- Upper half of the head of a 400 g walking lizard robot. It covers the jaw and carries a heated colour film on a glued-on frame.
- Datum: x back from the film's front edge at the crown, y from the middle, z from the floor.
- Jaw: meets this part at z = 44, where it runs from its snout at x = 6, half width 21 less corners rounded to 7 mm, to x = 62, half width 29.5. Its seats are 1 mm deep: a 4.3 mm hole at (52, 23.5), a 4.6 × 4.3 mm slot at (52, -23.5) and a 4.6 mm hole at (17, 0). A 2.2 mm thread-forming screw rises through each, 4.9 mm past the joint.
- Film above: half width 23.5 and crown z 77 at x = 0; 32.5 and 82 at x = 58. Leave about 3 mm under it.
- Trunk cover: starts at x = 62.8.
- Heater leads, 0.7 mm thick, enter on both sides near x = 44, z = 58.
- The robot is tail-heavy, so at least 20 g is wanted here.
- Indoor use; 2 a year.

Weight is wanted here, so the wall is 5 mm thick. That gives about 28 g in PA12, where a 1 mm wall would give about 8 g with its bosses, and no separate ballast has to be fixed.

Powder printing suits two pieces a year and forms the closed snout and inner bosses in one piece. The body widens from 21 to 29.5 mm half width and its crown rises from 74.5 to 78.5 mm, which follows the film with 3 to 4 mm between. It ends at x = 62, short of the trunk cover. The snout's edges are rounded to 7 mm.

Three 5.4 mm bosses stand over the jaw's screws. Each ends in a 4 mm spigot, 1 mm long. The one at (52, 23.5) locates the skull, its partner in the slot stops it turning, and the front one has room for print scatter. The 1.7 mm pilots run 5.5 mm above the joint, past the screws' tips. A 2.6 mm hole on each side passes the leads.

The model, in CadQuery:

```python
"""Skull."""

import cadquery as cq

LEAD_HOLES, LEAD_HOLE_D = [(44, 58)], 2.6
HULLS = ((6, 21, 34, 74.5, 21), (62, 29.5, 24, 78.5, 26))
SEAM, SNOUT_R = 44, 7  # the leg axes lie in the trunk's seam
WALL, BILGE = 5, 9
CLOSERS = [(17, 0), (52, 23.5), (52, -23.5)]  # screws that close each shell from below
PILOT = 1.7
BOSS = 5.4
SPIGOT = (4, 1)


def post(spots, d, z0, z1):
    """Upright cylinders, or holes."""
    return cq.Workplane("XY", origin=(0, 0, z0)).pushPoints(spots).circle(d / 2).extrude(z1 - z0)


def hull(inset=0.0):
    """The shell's outer body, or what lies so far inside it; that runs past an open end."""
    sections = []
    for x, wide, floor, top, rise in HULLS:
        w, spring = wide - inset, top - rise
        z, r = floor + inset, BILGE - inset
        sections.append(
            cq.Workplane("YZ", origin=(x + inset, 0, 0))
            .moveTo(w, spring)
            .ellipseArc(w, rise - inset, 0, 180)
            .lineTo(-w, z + r)
            .tangentArcPoint((-w + r, z), relative=False)
            .lineTo(w - r, z)
            .tangentArcPoint((w, z + r), relative=False)
            .close()
            .val()
        )
    body = cq.Workplane(obj=cq.Solid.makeLoft(sections))
    return body.faces("<X").edges().fillet(SNOUT_R - inset)


above_seam = cq.Workplane("XY", origin=(34, 0, SEAM)).box(100, 100, 60, centered=(True, True, False))
half = hull().cut(hull(WALL)).intersect(above_seam)

result = (
    half
    .union(post(CLOSERS, BOSS, SEAM, 90).intersect(hull(WALL / 2)))
    .union(post(CLOSERS, SPIGOT[0], SEAM - SPIGOT[1], SEAM))
    .cut(post(CLOSERS, PILOT, SEAM - SPIGOT[1], SEAM + 5.5))
    .cut(cq.Workplane("XZ").pushPoints(LEAD_HOLES).circle(LEAD_HOLE_D / 2).extrude(35, both=True))
)
```
